A photodiode receiver that handles currents of nanoamperes sits on a crowded circuit board, and its area of 24 × 22 mm must be screened from the pulsed lasers and regulators nearby and tied to the board's earth. From the middle of that area, the photodiode's can ends 14 mm to the left; its three leads, 3 mm wide together, run inward with their tops 3 mm above the board and turn down 11 mm left of the middle. Cables cross 7 mm above the board, the air is at −10 to +50 °C, and the need is 4,000 a year.

Nickel silver takes solder without plating and doesn't rust, so a folded box of 0.3 mm sheet can be soldered straight to earth pads round the circuit. It is stamped in a progressive die.

The box is 26 × 24 mm outside, which covers the circuit and stays 1 mm clear of the photodiode's can. At 4 mm high, its roof is 0.7 mm above the leads and well under the cables. The four walls are bent at an inside radius of one thickness and stop short of the corners, so each folds freely.

The two end walls have a 4 mm gap in the middle. The leads enter through one with 0.5 mm to spare on each side. In the die, the strip's carrier runs through both gaps and holds the part until the last station. A 2 mm hole in the roof locates the strip and later lets the heat and fumes of soldering out.

CAD program (CadQuery, mm):

```python
"""Shield, drawn roof down: the roof's outside lies at z = 0, and the walls rise to z = 4, where they meet the board. x = y = 0 is the middle of the screened area."""

import math

import cadquery as cq

SHIELD = (26, 24, 4)
SHIELD_T = 0.3
SHIELD_GAP = 4
VENT_D = 2


def folded_edge(x, t, height, length):
    """A flange that rises at the outside x, bent at a radius of one thickness; it lies along y."""
    c, s = x - 2 * t, math.sqrt(0.5)
    return (
        cq.Workplane("XZ")
        .moveTo(c, 0)
        .threePointArc((c + 2 * t * s, 2 * t * (1 - s)), (x, 2 * t))
        .lineTo(x, height)
        .lineTo(x - t, height)
        .lineTo(x - t, 2 * t)
        .threePointArc((c + t * s, 2 * t - t * s), (c, t))
        .close()
        .extrude(length / 2, both=True)
    )


(w, h, high), bend = SHIELD, 2 * SHIELD_T
p = (
    cq.Workplane("XY")
    .rect(w - 2 * bend, h - 4 * bend)
    .extrude(SHIELD_T)
    .union(cq.Workplane("XY").rect(w - 4 * bend, h - 2 * bend).extrude(SHIELD_T))
)
for turn, a, b in ((0, w, h), (90, h, w)):
    edge = folded_edge(a / 2, SHIELD_T, high, b - 4 * bend)
    for angle in (turn, turn + 180):
        p = p.union(edge.rotate((0, 0, 0), (0, 0, 1), angle))

# the strip's carrier runs through these gaps, and the photodiode's leads enter by one
gaps = cq.Workplane("XY").pushPoints([(w / 2, 0), (-w / 2, 0)]).box(2 * bend, SHIELD_GAP, 2 * high)
p = p.cut(gaps)
p = p.faces("<Z").workplane(origin=(0, 0, 0)).hole(VENT_D)

result = p
```
